Please design the front bumper and grille of our toy fire truck. We need 400,000 a year.

It sits against the cab's flat front face, held by one moulded screw on the centre line. Take that face and the screw's axis as datum. The face leans back 1° from its lower edge, but a pad 12 mm across round the screw stands square to the axis, level with that edge. The screw is 14 mm long under a head 12.5 mm across and 5 high, with a 6 mm thread of 2 mm pitch. Its thread in the chassis runs from 2.65 to 10.5 mm behind the face. The head mustn't be the foremost point of the truck.

The cab's lower edge is 2.8 mm below the axis. Beyond 26.5 mm from the centre the wings take over, 0.8 mm below the axis and out to 31 mm. Headlamps of 6.2 and 5 mm stand at 22 mm each side, 8.5 and 1.2 mm above the axis; leave them visible. The tyres start 6 mm behind the face, and the ground is 34 mm below the axis.

Stay within 10 mm ahead of the face. A child may pull at it with 67 N, and it mustn't turn on its screw.

One screw holds the piece, so something else has to stop it turning. Two shelves reach 3.8 mm back under the cab's lower edge with 0.2 mm of gap. The ends reach 4 mm back below the wings and stay 2 mm clear of the tyres.

The screw seats 1.4 mm ahead of the cab's face, at the bottom of a 13.4 mm well, and engages about four turns. Its head ends 6.4 mm ahead of the face and the bar 7.4 mm, so the bar takes the knocks. A child loads the screw most at the bar's lower corners, 31 mm beside it and 16.5 mm below, or 35 mm away. The piece then rocks on the far edge of the cab's pad, 6 mm from the axis, so 67 N there loads the head with up to 67 × (35 + 6) / 6 = 458 N. The web round the head shears at 458 / (π × 12.5 × 1.4) = 8.3 MPa, which is still little for ABS. The moulded screw is the weak spot: its hollow root yields at about 490 N. It only just holds, so the first mouldings must be pulled at a corner.

The grille narrows upwards and passes the headlamps by more than 2 mm. The piece is an injection-moulded shell with walls of mostly 1.5 mm, open at the back. As drawn, it is about 3 mm thick behind the slope over the bar's face, and 2.7 mm or more at the ends. Both would show sink marks and slow the cycle, so they must be cored out to 1.5 mm before the mould is cut. Only behind the groove round each of the bumper's own lamps must the core stay where it is: the groove is up to 1.5 mm deep and leaves as little as 1.2 mm there. Everything draws along the screw's axis, so a plain two-plate mould makes it, with the grille in the cavity.

The part in build123d (millimetres):

```python
"""Bumper. x is from the centre line, y from between the axles with the truck's front toward -y, and z from the ground.
The cab's front face is at y = -58 and the screw's axis at z = 34."""

import cmath
import math
from build123d import *

SIDES = (1, -1)  # left (+x), right
WALL = 1.5
DRAFT, BORE_DRAFT = 1.0, 0.8
LEAD = 0.3
CLEAR_D = 6.5
WELL_D = 13.4
GRILLE_Z, GRILLE_SEAT, GRILLE_FACE = 34.0, -59.4, -62.6
CAB_FRONT = -58.0
CAB_HALF = 26.5
CAB_BOTTOM = 31.2
WING_HALF = 31.0
WING_BOTTOM = 33.2
BUMPER_BOTTOM, BUMPER_FACE = 13.0, -65.4


class Round(tuple):
    """(u, v, radius) of a circle that an outline wraps; a negative radius is a bay."""


def about(u, v, radius):
    return Round((u, v, radius))


def spot(axis, u, v, w):
    return Vector(*{"x": (w, u, v), "y": (u, w, v), "z": (u, v, w)}[axis])


def flip(outline, side):
    """The outline on the left (1) or mirrored to the right (-1)."""
    return [type(p)((side * p[0], *p[1:])) for p in outline]


def both(half):
    """A symmetric outline from its half."""
    return [*half, *(p for p in flip(half, -1)[::-1] if p[0])]


def rect(u0, u1, v0, v1, radius=0):
    return [(u0, v0, radius), (u1, v0, radius), (u1, v1, radius), (u0, v1, radius)]


def slot(a, b, width):
    return [about(*a, width / 2), about(*b, width / 2)]


def sketch(axis, outline, level, inset=0.0):
    """The face inside corners (u, v), rounded corners (u, v, radius) and circles, drawn in by inset."""
    ring = list(outline)
    if sum(a[0] * b[1] - a[1] * b[0] for a, b in zip(ring, ring[1:] + ring[:1])) < 0:
        ring.reverse()
    at = [complex(*p[:2]) for p in ring]
    wrap = [p[2] if isinstance(p, Round) else 0 for p in ring]
    out = []
    for k in range(len(ring)):
        run, drop = at[k] - at[k - 1], wrap[k - 1] - wrap[k]
        out.append(run / abs(run) * cmath.exp(-1j * math.acos(drop / abs(run))))
    arcs = []
    for p, centre, before, after in zip(ring, at, out, out[1:] + out[:1]):
        turn = cmath.phase(after / before)
        if isinstance(p, Round):
            radius, turn = p[2] - inset, turn % math.tau if p[2] > 0 else -(-turn % math.tau)
        else:
            radius = p[2] if len(p) > 2 else 0
            radius = radius and (max(radius - inset, 0.2) if turn > 0 else min(-radius - inset, -0.2))
            centre -= (before + after) / (1 + math.cos(turn)) * (radius + inset)
        arcs.append([spot(axis, (q := centre + radius * before * cmath.exp(0.5j * k * turn)).real, q.imag, level) for k in range(3)])
    edges = []
    for arc, following in zip(arcs, arcs[1:] + arcs[:1]):
        if (arc[0] - arc[1]).length > 1e-6:
            edges.append(Edge.make_three_point_arc(*arc))
        if (arc[2] - following[0]).length > 1e-6:
            edges.append(Edge.make_line(arc[2], following[0]))
    return Face(Wire(edges))


def block(axis, outline, start, end, draft=DRAFT, inset=0.0, edge=0.0, bevel=0.0):
    """The outline at start, drawn to end with draft; its far edge is rounded or bevelled."""
    taper = abs(end - start) * math.tan(math.radians(draft))
    if taper:
        solid = loft([sketch(axis, outline, start, inset), sketch(axis, outline, end, inset + taper)], ruled=True, mode=Mode.PRIVATE).solid()
    else:
        solid = extrude(sketch(axis, outline, start, inset), abs(end - start), dir=spot(axis, 0, 0, end - start), mode=Mode.PRIVATE).solid()
    return eased(solid, axis, end, edge, bevel)


def eased(solid, axis, level, edge=0.0, bevel=0.0):
    rim = [e for e in solid.edges() if abs(e.center().dot(spot(axis, 0, 0, 1)) - level) < 1e-4]
    return solid.fillet(edge, rim) if edge else solid.chamfer(bevel, None, rim) if bevel else solid


def across(axis, outline, half, **options):
    """The outline drawn straight through, half to each side."""
    return block(axis, outline, -half, half, draft=0, **options)


def cut(*solids):
    add(list(solids), mode=Mode.SUBTRACT)


def pad(*sizes, **options):
    add(block(*sizes, **options))


def pocket(*sizes, **options):
    add(block(*sizes, **options), mode=Mode.SUBTRACT)


def spun(axis, centre, profile):
    """A profile of (radius, level) turned about the axis through centre."""
    section = sketch("y", profile, 0)
    solid = revolve(section, Axis.Z, mode=Mode.PRIVATE).solid()
    return solid.moved(Plane(spot(axis, *centre, 0), x_dir=spot(axis, 1, 0, 0), z_dir=spot(axis, 0, 0, 1)).location)


def rod(axis, centre, diameter, start, end, draft=0.0, lead=0.0, edge=0.0):
    """A round from start to end, with draft, and a lead-in or a rounded edge at its end."""
    radius = diameter / 2
    tip = radius - abs(end - start) * math.tan(math.radians(draft))
    nose = [(tip, end - math.copysign(lead, end - start)), (tip - lead, end)] if lead else [(tip, end, edge)]
    return spun(axis, centre, [(0, start), (radius, start), *nose, (0, end)])


def boss(*sizes, **options):
    add(rod(*sizes, **options))


def hole(axis, centre, diameter, start, end, draft=0.0, lead=0.0, edge=0.0):
    """A hole from its mouth at start."""
    radius, way = diameter / 2, math.copysign(1, end - start)
    mouth = [(0, start - way * 0.05), (radius + lead + 0.05, start - way * 0.05), (radius, start + way * lead)] if lead else [(0, start), (radius, start)]
    add(spun(axis, centre, [*mouth, (radius - abs(end - start) * math.tan(math.radians(draft)), end, edge), (0, end)]), mode=Mode.SUBTRACT)


BUMPER_PLAN = both([(20, BUMPER_FACE, 3), (WING_HALF + 2, BUMPER_FACE + 5.5), (WING_HALF + 2, -50)])
BUMPER_BAR = both([(20, BUMPER_BOTTOM, 2), (WING_HALF, 17.5, 2), (WING_HALF, 24.5), (15, 24.5)])
BUMPER_END = [(15, 20, 1), (WING_HALF - 0.1, 20), (WING_HALF - 0.1, WING_BOTTOM - 0.2, 2), (27.2, WING_BOTTOM - 0.2, 0.6), (26.4, CAB_BOTTOM - 0.2, 1),
    (18.6, CAB_BOTTOM - 0.8, 1), (15, 26, 2)]
GRILLE = both([(18.9, 22), (15.8, 45.3, 2.5)])
BUMPER_BACK = both([(20, BUMPER_BOTTOM, 2), (WING_HALF - 1.4, 17, 2), (WING_HALF - 1.4, CAB_BOTTOM - 0.6, 2), (17.6, CAB_BOTTOM - 0.8), (15.7, 45.2, 2.5)])


def swept(back):
    """All that lies behind the bumper's swept face."""
    return block("z", BUMPER_PLAN, 0, 50, draft=0, inset=back)


side_view = [(-70, 0), (-70, 12), (BUMPER_FACE, 18.6), (GRILLE_FACE - 0.5, 23), (GRILLE_FACE - 0.5, 30), (-40, 30), (-40, 0)]
with BuildPart() as bumper:
    add(block("y", BUMPER_BAR, CAB_FRONT, BUMPER_FACE) & across("x", side_view, 40) & swept(0))
    pad("y", GRILLE, CAB_FRONT, GRILLE_FACE, draft=4, edge=0.9)
    for side in SIDES:
        add(block("y", flip(BUMPER_END, side), CAB_FRONT, BUMPER_FACE) & swept(1.1))
        lamp = flip(slot((21.4, 24.8), (26.2, 26.2), 4.4), side)
        cut(block("y", lamp, BUMPER_FACE, CAB_FRONT - 1, draft=0, inset=-1) - swept(1.5))
        add(block("y", lamp, CAB_FRONT - 1, BUMPER_FACE, draft=4) & swept(0.4))
        cut(block("y", flip(rect(23.6, 24.6, 22, 29), side), BUMPER_FACE, CAB_FRONT - 1, draft=0) - swept(0.8))
        pocket("y", slot((side * 10.6, 29.5), (side * 10.6, 39.5), 3.8), GRILLE_FACE, GRILLE_FACE + 0.55, draft=25)
    pocket("y", rect(-10, 10, BUMPER_BOTTOM - 1, 17.4, 0.8), BUMPER_FACE, BUMPER_FACE + 0.4, draft=0)
    cut(block("y", BUMPER_BACK, CAB_FRONT, GRILLE_FACE + WALL, inset=WALL) & swept(2.7))
    cut(block("y", BUMPER_BACK, CAB_FRONT, BUMPER_FACE + WALL, inset=WALL) & swept(WALL) & block("y", rect(-40, 40, 0, 19), CAB_FRONT, -70))
    for side in SIDES:
        pad("y", flip([(CAB_HALF + 1.6, 17.4), (WING_HALF - 0.2, 18.8), (WING_HALF - 0.2, WING_BOTTOM - 0.6, 1.4), (CAB_HALF + 1.6, WING_BOTTOM - 0.4)],
            side), CAB_FRONT, CAB_FRONT + 4)
        pad("y", flip(rect(19, CAB_HALF + 2, CAB_BOTTOM - 1.9, CAB_BOTTOM - 0.2), side), CAB_FRONT - 0.5, CAB_FRONT + 3.8)
    boss("y", (0, GRILLE_Z), WELL_D + 2.8, GRILLE_FACE + 1, CAB_FRONT, draft=BORE_DRAFT)
    hole("y", (0, GRILLE_Z), WELL_D, GRILLE_FACE, GRILLE_SEAT, draft=DRAFT, lead=LEAD)
    hole("y", (0, GRILLE_Z), CLEAR_D, GRILLE_SEAT, CAB_FRONT)

result = bumper.part
```
